- Holds a lashing rail above the rim of a vehicle's cargo bay.
- Datum: top of the rim, a flat steel shelf 1.5 mm thick and about 47 mm wide. Its inner edge is free. Its outer edge is folded down into the bay's side wall, 22 mm further out, which meets the bay's floor 136 mm below the shelf.
- The rail's underside is 40.5 mm above it. The rail is 20 mm wide, and its centre line lies 15 mm from the shelf's inner edge. Two of a vehicle's ten posts stand instead on a wider sheet at the same height.
- A strap may pull the rail inward or outward, or along its length, with 1 kN at its centre, 50.5 mm above the shelf.
- Webbing rubs past it; rain and mud.
- 2,000 a year.

The strap can pull in any direction, so the post needs the same strength both ways. A flat bar would be weak across its thickness, and a square tube is not.

I take 20 x 20 x 1.5 mm tube in S235, as wide as the rail, so that nothing stands out for webbing to catch on. At the foot 1 kN x 50.5 mm gives 50.5 N m. The section modulus is about 0.58 cm³, so the stress is about 87 MPa.

Its four walls also spread the weld over a 20 mm square of the thin shelf, where a solid pin would load one spot. The post keeps 5 mm from the shelf's inner edge, room for a fillet weld. Both ends are sawn square, 40.5 mm apart, and rail and shelf close them.

The tube holds, but the bare shelf under it does not. When the strap pulls inward or outward on one post, the 50.5 N m must cross the shelf's outer fold, 22 mm from the post. Spread at 45 degrees, it meets a strip 64 mm wide and 1.5 mm thick, with a section modulus of 24 mm³. That gives about 2,100 MPa, so in S235 the shelf yields at about 0.11 kN, a ninth of the load. So I ask the designer of the bay's sides for a 3 mm steel gusset under the middle of each post on the rim, across the rail's line. It is a triangle, 69 mm wide from the shelf's inner edge to the side wall and 136 mm high down that wall to the bay's floor, cut to follow the fold and welded to shelf, fold, wall and floor. Under the post's outer face it is 49 mm deep, and there 50.5 N m gives about 42 MPa.

Of the wider sheet's designer I ask a 30 x 3 mm steel rib on edge under each of the other two posts, across the rail's line and welded from edge to edge of the sheet. Its section modulus is 450 mm³, so the stress is at most about 112 MPa. The posts may take their 1 kN only with these gussets and ribs in place.

Gussets and ribs do little against a pull along the rail, but there the rail itself helps. It is welded to two or more posts in a row and keeps them upright, even if their feet give like hinges. With two posts each takes about 0.5 kN, which bends its top with 0.5 kN x 40.5 mm, or 20 N m. That is about 35 MPa.

The model of the post, in OpenSCAD; the gussets and the ribs belong to the sheets under it:

```openscad
// Rail post.

$fn = 96;

SKIN = 1.5;
RIM_Z = 828;
COAMING_Z = 870;
TUBE = 20;
TUBE_WALL = 1.5;
length = COAMING_Z - RIM_Z - SKIN;
size = TUBE;
wall = TUBE_WALL;
eps = 0.01;

module rounded_square(size, r) {
    offset(r) square(size - 2 * r, center = true);
}

difference() {
    linear_extrude(length) rounded_square(size, 2 * wall);
    translate([0, 0, -eps])
        linear_extrude(length + 2 * eps) rounded_square(size - 2 * wall, wall);
}
```
